Under a robot's base hangs a 10 mm thick upright plate that carries a gearbox and motor. It needs a side piece at each edge to keep it from tipping along the motor's axis. Take heights from that axis, and lengths from the plate's gearbox face, positive toward the motor. The plate's edge has three M4 threads in its mid-thickness, 5 mm behind the face, at heights of 10, 25 and 40 mm. The base above is a profile whose side is flush with the plate's edge. It spans heights of 80 to 125 mm, and its slot at 102.5 mm takes M8 nuts anywhere along it. The arm's side load and the motor's weight tip the plate with 50 N m, shared by two pieces. There is dust and damp, and we need 120 a year.

Tipping turns the plate in the plane of its edge, so a flat sheet in that same plane is the stiffest answer for its weight. It is 4 mm S235, laser-cut, and it needs no bend because profile and plate are flush.

At the top it is 100 mm long over its rounded corners and covers the profile's whole 45 mm side. Two M8 sit there 46 mm apart. Half of 50 N m over 46 mm is about 540 N on each, and an M8 at 15 N m holds 1.4 kN by friction.

Below, the outline tapers to 10 mm at its foot, 35 mm under the motor's axis, since the moment fades downward. The three M4 holes lie 6 mm from the straight front edge. Their screws pass on the same 25 N m over only 30 mm, which puts about 830 N on each outer one. At the usual 3 N m an M4 holds only 0.56 kN by friction, so they must be class 12.9 at 5 N m, which holds 0.94 kN.

Powder coat protects it. The bearing face and screw seats stay bare, because paint would creep under the clamp force and let the plate work loose. Left and right pieces are cut alike but bear on opposite faces, so half of them are masked the other way round. Once the screws are tight, grease over their heads and round the joints' edges keeps the damp from the bare steel.

The model, in build123d:

```python
"""Drive cheek.

x runs toward the motor from the front edge, which lies at -11 mm from the plate's gearbox face; y is the height from the motor's axis.
"""

from build123d import *

Z = Vector(0, 0, 1)
CLEAR = {3: 3.4, 4: 4.5, 5: 5.5, 8: 9, 12: 13}
P = 45
HALF = P / 2
SHEET, SHEET_R = 4, 3  # thickness, and the radius of the corners
SHOULDER_DROP = 80
FLANGE_T = 68  # from the arm's plane to the gearbox's mounting face
DRIVE_PLATE_T = 10
CHEEK_FRONT, CHEEK_W, CHEEK_TIP, CHEEK_LOW = 57, 102, 10, 35
CHEEK_BOLTS = (21, 67)
CHEEK_SCREWS = (10, 25, 40)


def outline(points, plane=Plane.XY, radius=0):
    """A closed outline on a plane, with its corners rounded."""
    with BuildSketch(plane) as sketch:
        with BuildLine():
            Polyline(*points, close=True)
        make_face()
        if radius:
            fillet(sketch.vertices(), radius)
    return sketch.sketch


with BuildPart() as cheek:
    extrude(outline([(0, -CHEEK_LOW), (CHEEK_TIP, -CHEEK_LOW), (CHEEK_W, SHOULDER_DROP + P), (0, SHOULDER_DROP + P)], radius=SHEET_R), SHEET, dir=Z)
    with Locations(*[(x, SHOULDER_DROP + HALF) for x in CHEEK_BOLTS]):
        Hole(CLEAR[8] / 2)
    with Locations(*[(FLANGE_T - DRIVE_PLATE_T / 2 - CHEEK_FRONT, y) for y in CHEEK_SCREWS]):
        Hole(CLEAR[4] / 2)

result = cheek.part
```
